Four push buttons on the side of a robot each release a brake, so a knock or a leaning shoulder must not press them, while a fingertip still can. They stand in a row at 22 mm spacing on a flat steel panel, each with a 14 mm rim and a cap that rises 3.5 mm, and the panel has two M4 threads in the same row, 48 mm either side of its middle. Dust and splashes reach them, and 300 sets are made a year.

A flat strip thicker than the buttons are high is the simplest guard. At 4 mm it stands 0.5 mm above the caps, so a flat object that leans on the panel rests on the strip. A soft shoulder could still bulge into a hole, which is to be tested.

Each button has an 18 mm hole, which clears its 14 mm rim by 2 mm all round and lets a fingertip in. At 22 mm spacing, 4 mm of material is left between holes. The strip is 24 mm wide, with 3 mm beside each hole, and 110 mm long to take a 4.5 mm screw hole at each end.

Black acetal sheet needs no paint and cannot rust where fingers and water wear it. The laser cuts outline and holes in one pass, and no tool is needed.

The part in CadQuery (millimetres):

```python
"""Button guard. The origin is the panel's middle, on its outer face; the row of buttons runs along y at x = -12."""

import cadquery as cq

CLEAR = {3: 3.4, 4: 4.5, 5: 5.5, 6: 6.6, 8: 9, 10: 11, 12: 13.5, 16: 17.5, 20: 22}
BUTTONS = [(-12, y) for y in (33, 11, -11, -33)]
GUARD_T, GUARD_SCREWS = 4, [(-12, -48), (-12, 48)]

holes = [(18, BUTTONS), (CLEAR[4], GUARD_SCREWS)]

plate = (
    cq.Workplane("XY")
    .center(BUTTONS[0][0], 0)
    .rect(24, 110)
    .extrude(GUARD_T)
    .edges("|Z")
    .fillet(6)
)
for d, places in holes:
    plate = plate.cut(cq.Workplane("XY").pushPoints(places).circle(d / 2).extrude(GUARD_T))

result = plate
```
